- This board carries the fuel tank in the belly of a drone. Tank and fuel together weigh 38 kg, with up to 3.8 g in flight.
- Datum: rear face of the front frame, y = 0 aft; z = 0 at the seats in the cradles.
- It is held at the front frame and in two metal cradles, at y 367 to 371 and y 562 to 566. Their seats are 140.4 mm wide.
- A firewall stands at y = 760. This part may not bear on it.
- The tank reaches from y 18 to y 742, with its underside at z = 12. A 6 mm foam pad lies under it.
- Two 25 mm straps, at y 194 and 494, pass round tank and board.
- Petrol may drip on it. One per aircraft, 40 a year.

Pad and seats leave 6 mm of height, so the board is 6 mm plywood, laser-cut and varnished against petrol. It is 140 mm wide to sit in the cradles and 746 long, which stops 14 short of the firewall.

Five slots of 100 x 70 mm, 140 apart, take out 28% of the area. They leave a 35 mm strip along each side and 40 mm bridges between. The edges stay straight, so the straps can pass anywhere.

The weak point is bending. At 3.8 g the load is 1420 N, about 2 N per mm. If the board carried that alone over the 367 mm span, as a beam that runs on over both cradles, the side strips would see roughly 50 MPa, close to what the wood bears. I rely on the tank, strapped down and much deeper than the board, to bridge the span. A load test with a full tank, weighted to 1420 N in all, has to confirm it; the full tank alone gives only 370 N.

CAD program (FreeCAD, mm):

```python
"""Tank floor, drawn in the drone's own frame: the brief's y = 0 lies at y = 996 here, and its z = 0 at z = 300."""

import FreeCAD as App
import Part
from FreeCAD import Vector

BOND = 0.05  # a bond line
FRAMES = {"nose": (297, 6), "camera": (585, 6), "leg": (735, 9), "tank": (990, 6), "hoop": (1134, 12), "spar": (1363.3, 3.42), "rear": (1558.3, 3.42), "firewall": (1756, 12)}
PLY = 6
TANK_FLOOR_Z = 306
TANK_FLOOR_HALF = 70


def make_slot(y, z, length, width, height):
    """An upright slot on x = 0, centred on y and long in y, from z up."""
    r = width / 2
    s = length / 2 - r
    wire = Part.Wire([
        Part.makeLine(Vector(r, y - s, z), Vector(r, y + s, z)),
        Part.Arc(Vector(r, y + s, z), Vector(0, y + s + r, z), Vector(-r, y + s, z)).toShape(),
        Part.makeLine(Vector(-r, y + s, z), Vector(-r, y - s, z)),
        Part.Arc(Vector(-r, y - s, z), Vector(0, y - s - r, z), Vector(r, y - s, z)).toShape(),
    ])
    return Part.Face(wire).extrude(Vector(0, 0, height))


def make_tank_floor():
    front, rear = sum(FRAMES["tank"]) + BOND, FRAMES["firewall"][0] - 14
    bottom = TANK_FLOOR_Z - PLY
    floor = Part.makeBox(2 * TANK_FLOOR_HALF, rear - front, PLY, Vector(-TANK_FLOOR_HALF, front, bottom))
    middle = (front + rear) / 2
    slots = [make_slot(middle + 140 * i, bottom - 1, 100, 70, PLY + 2) for i in range(-2, 3)]
    return floor.cut(slots)


result = make_tank_floor()
Part.show(result)
```
